An arm must swing freely on this part, yet the joint has to be tightened firmly and stay tight outdoors. Measured from the outer face of the near cheek, it passes a plastic fork with 4.5 mm holes, a plastic eye reamed to 4.5 mm between 2.2 and 12.2 mm, and the floor of a nut pocket at 14.1 mm, where an M3 nut 2.4 mm thick is held from turning. The near cheek is round, 13.6 mm across. When the arm hits its stop, the eye pushes on the middle with about 280 N and the cheeks carry half each. It is fitted with a hand tool, 20,000 times a year.

If the nut clamped the plastic, the cheeks would pinch the eye. So the screw has a 4.4 mm shoulder 14.5 mm long, 0.4 mm more than the plastic between head and nut. The nut tightens on the shoulder's end, and the arm stays free. Only the short relief stretches as it is tightened, so the arm's swings and knocks could work a plain nut loose: it is fitted with thread lock.

In bending, each half of the load acts over about 3.7 mm: 140 × 3.7 / 8.4 mm³ = 62 MPa, which is low for stainless steel 304. The diameter is there for bearing area in the plastic.

At this volume the screw is cold headed, its thread is rolled, and it is blackened. The 8 mm head spreads the thrust on the cheek, and its slot is 0.8 mm wide. A relief of 2.4 mm diameter next to the shoulder lets the M3 thread finish clear of it, so that the nut can reach its seat.

CAD program (CadQuery, mm):

```python
"""Pivot screw. Its shoulder runs through both cheeks, and the nut locks on the shoulder's end, clear of its pocket's floor, so that the cheeks never pinch the eye."""

import math

import cadquery as cq

EDGE = 0.3  # chamfer on small metal pieces
PIVOT_BORE = 4.5
PIVOT_PLAY = 0.1
FORK_W = 14.4
NUT_Y = 6.9
SCREW_HEAD_D = 8
SCREW_RIM = 1.3
SCREW_HEAD_H = 2.2
SCREW_SLOT = 0.8
END_PLAY = 0.4  # of the screw and its nut in the fork
SHOULDER_D, SHOULDER_L = PIVOT_BORE - PIVOT_PLAY, FORK_W / 2 + NUT_Y + END_PLAY
SCREW_M = 3
SCREW_L = 17.5
RELIEF_D = 2.4
RELIEF_L = 0.6

# domed top of the head
DOME_H = SCREW_HEAD_H - SCREW_RIM
DOME_R = ((SCREW_HEAD_D / 2) ** 2 + DOME_H**2) / (2 * DOME_H)
DOME_MID = (SCREW_HEAD_D / 4, SCREW_HEAD_H - DOME_R + math.sqrt(DOME_R**2 - (SCREW_HEAD_D / 4) ** 2))

screw = (
    cq.Workplane("XZ")
    .polyline([
        (0, SCREW_HEAD_H), (0, -SCREW_L), (SCREW_M / 2, -SCREW_L), (SCREW_M / 2, -SHOULDER_L - RELIEF_L),
        (RELIEF_D / 2, -SHOULDER_L - RELIEF_L), (RELIEF_D / 2, -SHOULDER_L), (SHOULDER_D / 2, -SHOULDER_L),
        (SHOULDER_D / 2, 0), (SCREW_HEAD_D / 2, 0), (SCREW_HEAD_D / 2, SCREW_RIM),
    ])
    .threePointArc(DOME_MID, (0, SCREW_HEAD_H))
    .close()
    .revolve(360, (0, 0, 0), (0, 1, 0))
    .faces("<Z").edges().chamfer(EDGE)
)
slot = (
    cq.Workplane("XY", origin=(0, 0, SCREW_HEAD_H / 2))
    .box(2 * SCREW_HEAD_D, SCREW_SLOT, SCREW_HEAD_H, centered=(True, True, False))
)

result = screw.cut(slot)
```
